Four of these hold a 3 mm aluminium shelf inside a robot's frame, one at each corner post; 3,200 a year. I want a single part number for all corners.

Datum: the post's inner face, with z = 0 at the shelf's underside. The post is a 20 mm square aluminium profile. One M4 screw comes through it from outside, on its centreline, at z = -20. The shelf has a hole 20 mm inward from the post's face and 20 mm along the shelf from the post's centreline, towards the middle of the robot. An M4 screw drops into it from above.

Shelf and equipment weigh about 2 kg, and a drawer motor on the shelf pushes it level with up to 45 N. A drawer passes below, with its rim at z = -51. There is no room for a spanner behind either screw.

With no access behind the screws, the bracket has to hold the threads itself. I use 3 mm DC01 steel, which gives M4 four turns of thread; the load on each corner is only some 5 N down and 11 N level.

It is a plain angle, 36 mm wide with 28 mm legs, laser-cut, bent, tapped and zinc plated. The lower leg ends 23 mm above the drawer's rim.

The shelf's hole is offset along the shelf from the post's, and to opposite hands at front and rear. I put two tapped holes in each leg, 20 mm apart and symmetric. At any corner one hole of each pair is used, so one part fits all four.

A single screw to the post would let the bracket turn. The shelf lying flat on its top leg prevents that once it is screwed down.

The model, in FreeCAD:

```python
"""Shelf bracket. One screw holds it to an upright, and the shelf keeps it from turning; its holes are paired so that it serves every corner. z = 0 is its top."""

import math
import FreeCAD as App
import Part
from FreeCAD import Vector

UP, RIGHT = Vector(0, 0, 1), Vector(0, 1, 0)
SIDES = (-1, 1)                                   # left, right
SHEET = 3
PROFILE = 20
UPRIGHT_Y = 153
INSIDE_Y = UPRIGHT_Y - PROFILE / 2
SHELF_TOP = 731
SHELF_HOLE_Y = 123
LEDGE_WIDE, LEDGE_LEG, LEDGE_HOLES, LEDGE_SCREW_Z = 36, 28, 20, 708         # the bracket's width, leg and hole spacing; height of the post's screw above the floor, as SHELF_TOP is


def bores(shape, seats, d, depth):
    """Holes that go in from each seat, against its z."""
    drill = Part.makeCylinder(d / 2, depth, Vector(0, 0, -depth))
    return shape.cut([drill.transformed(at.toMatrix()) for at in seats])


def seat(point, way=UP):
    """Where a screw enters the bracket: z points to the driver."""
    return App.Placement(Vector(*point), App.Rotation(UP, way))


def bent(x, leg, thick):
    """Section at x of a sheet with two equal legs, bent at a radius of one thickness."""
    bend = -2 * thick                             # y and z of the bend's axis

    def on_bend(radius):
        reach = bend + radius * math.sqrt(0.5)
        return Vector(x, reach, reach)

    a, b = Vector(x, -leg, 0), Vector(x, bend, 0)
    c, d = Vector(x, 0, bend), Vector(x, 0, -leg)
    e, f = Vector(x, -thick, -leg), Vector(x, -thick, bend)
    g, h = Vector(x, bend, -thick), Vector(x, -leg, -thick)
    curves = [
        Part.LineSegment(a, b),
        Part.Arc(b, on_bend(2 * thick), c),
        Part.LineSegment(c, d),
        Part.LineSegment(d, e),
        Part.LineSegment(e, f),
        Part.Arc(f, on_bend(thick), g),
        Part.LineSegment(g, h),
        Part.LineSegment(h, a),
    ]
    return Part.Face(Part.Wire([curve.toShape() for curve in curves]))


along = [i * LEDGE_HOLES / 2 for i in SIDES]
bracket = bent(-LEDGE_WIDE / 2, LEDGE_LEG, SHEET).extrude(Vector(LEDGE_WIDE, 0, 0))
bracket = bores(bracket, [seat((x, SHELF_HOLE_Y - INSIDE_Y, 0)) for x in along], 4, SHEET)
bracket = bores(bracket, [seat((x, 0, LEDGE_SCREW_Z - SHELF_TOP + SHEET), RIGHT) for x in along], 4, SHEET)

result = bracket
Part.show(result)
```
